- Two fans blow warm air out through the left side of a bench chiller. This part closes the gap between the fan tray and the case wall, so that the exhaust can't turn back into the case.
- Tray: a flat face 130 mm wide and 251 mm high. All positions are from its centre.
- Case wall: parallel to the tray, 7 mm away. It has two 115 mm openings, 60.5 mm above and below centre.
- Each opening has a wire guard on the tray, 5 mm high. Its four screw eyes are 9 mm across and lie on a 105 mm square.
- The part stays with the tray, which slides in edgewise along the wall from the front and comes out again for service.
- Air reaches about 54 °C: a 35 °C room plus 19 K. The part bears no outside load.
- 2,000 a year.

The gap is 7 mm and must stay closed while the tray can still slide, so I use a soft closed-cell foam, through which air can't leak. At 8 mm thick it is squeezed by 1 mm, or 12.5%, which takes up small errors in the sheet metal. How easily the tray still slides is to be tested.

It is a single flat frame, die-cut from sheet and stuck to the tray. The outside is 130 × 251 mm, flush with the tray's edges. The band is 7 mm wide, which leaves 116 × 237 mm inside. That clears the 115 mm openings by 0.5 mm at the sides, and the guards' eyes, which reach 52.5 + 4.5 = 57 mm from the centreline, by 1 mm.

There is no bar between the two openings. Air that crosses there is still on the exhaust side of the tray, and the frame keeps it out of the case.

The model, in CadQuery:

```python
"""Fan collar. Stuck flat on the fan tray, it keeps the warm exhaust from coming back in under the cover."""

import cadquery as cq

FAN_PITCH = 121
FAN_COLLAR_W = 7
FAN_COLLAR_T = 8
MODULE_T = 4
SINK_T = 7.5
FIN_H = 47
PLATE_T = 12
SINK_FACE = PLATE_T / 2 + MODULE_T
SHROUD_HALF = SINK_FACE + SINK_T + FIN_H + 0.5


def rounded_block(w):
    return cq.Workplane("XY").rect(w, w + FAN_PITCH).extrude(FAN_COLLAR_T).edges("|Z").fillet(4)


result = rounded_block(2 * SHROUD_HALF).cut(rounded_block(2 * (SHROUD_HALF - FAN_COLLAR_W)))
```
